On a linear axis, grease crosses each carriage through a groove cut in its end face. Something must shut that groove against a hand grease gun. Heights are from the underside of the carriage's wings, y from mid-width.

- Groove: 2.4 mm wide, centred at height 2.5, from y −39.5 to +39.5. On one of the two carriages a branch rises to height 6.8 at y 0.
- Two 5 mm holes open into it at y ±39.5, height 3.8.
- M3 threads, 6 mm deep, at y ±47, height 2.5, and y ±5, height 7.7.
- The carriage's top is at height 5.8 at its tips (y ±51.5), 8.5 further in, 11.8 on the lands' lowered ends from y 28 to 38, 5.7 from y 10.5 to 16.5, and 11 within y ±8. Fixed parts pass as little as 0.7 mm above it.
- A 16 mm screw turns at height −9, y 0.
- The other carriage's end face is 25 mm away.
- 3,000 a year, one pattern for both carriages.

A flat lid is all that is needed, so it is laser cut from 3.04 mm sheet and tumbled. Stainless 304 needs no coating that could flake into the grease.

The upper outline copies the carriage's top but leaves out the lands, so the plate passes under the cover wherever the carriage does. The lower edge lies 1 mm below the wings, so the narrow 1.3 mm strip of metal under the groove is covered in full. An arc of 18 mm diameter in that edge clears the turning screw by 1 mm.

Four 3.4 mm holes take M3 screws, and flange sealant closes the joint. Plate and screw heads together stand 6 mm out, so the two carriages' plates stay well apart. The longest span between screws is about 42 mm; whether the joint holds there under a grease gun is to be tested.

The model, in CadQuery:

```python
"""Grease plate, drawn flat: x is the brief's y, and y is the brief's height plus 34.5. The face at z = 0 lies on the carriage."""

import math
import cadquery as cq

AXIS_Z = 25.5
CLEAR = {3: 3.4, 4: 4.5, 5: 5.8}  # clearance hole for each thread size
LAND_Y = 33  # centre line of the carriage's lands
COVER_SCREW_Y, COVER_SCREW_Z = 13.5, 44.5
COVER_BOSS_D = 7.2
LAND_W = 10
WING_Y = 51.5
WING_Z = 40.3
DECK_Z = 43
HUB_TOP = 45.5
HUB_HOLE = 18
PLATE_T = 3.04
PLATE_Z = 33.5
PLATE_SCREWS = [(47, 37), (5, 42.2)]
BOTH = (1, -1)


def symmetric(half, thickness):
    """A plate that is symmetric about its upright axis, from the corners (across, up, radius) of one half."""
    corners = [*half, *[(-y, z, r) for y, z, r in reversed(half)]]
    body = cq.Workplane("XY").polyline([(y, z) for y, z, _ in corners]).close().extrude(thickness)
    for radius in sorted({r for _, _, r in corners}):
        spots = [(y, z) for y, z, r in corners if r == radius]
        body = (
            body.edges("|Z")
            .filter(lambda e: any(math.dist((e.Center().x, e.Center().y), s) < 1e-6 for s in spots))
            .fillet(radius)
        )
    return body


def pairs(y, *zs):
    return [(s * y, z) for s in BOTH for z in zs]


PLATE_HOLES = [spot for y, z in PLATE_SCREWS for spot in pairs(y, z)]
TROUGH_Z = COVER_SCREW_Z - COVER_BOSS_D / 2 - 0.7
DECK_SLOPE = [(LAND_Y + LAND_W / 2 + 6.2, WING_Z, 1), (LAND_Y + LAND_W / 2 + 3.2, DECK_Z, 1)]
TROUGH = [(COVER_SCREW_Y + 5.8, DECK_Z, 1), (COVER_SCREW_Y + 3, TROUGH_Z, 2), (COVER_SCREW_Y - 3, TROUGH_Z, 2), (COVER_SCREW_Y - 5.5, HUB_TOP, 2)]


def plate_blank():
    """The grease plate follows the top of the carriage's section except at the lands, and clears the screw."""
    blank = symmetric([(WING_Y, PLATE_Z, 1), (WING_Y, WING_Z, 1), *DECK_SLOPE, *TROUGH], PLATE_T)
    return blank.cut(cq.Workplane("XY").moveTo(0, AXIS_Z).circle(HUB_HOLE / 2).extrude(PLATE_T))


holes = cq.Workplane("XY").pushPoints(PLATE_HOLES).circle(CLEAR[3] / 2).extrude(PLATE_T)
plate = plate_blank().cut(holes)

result = plate
```
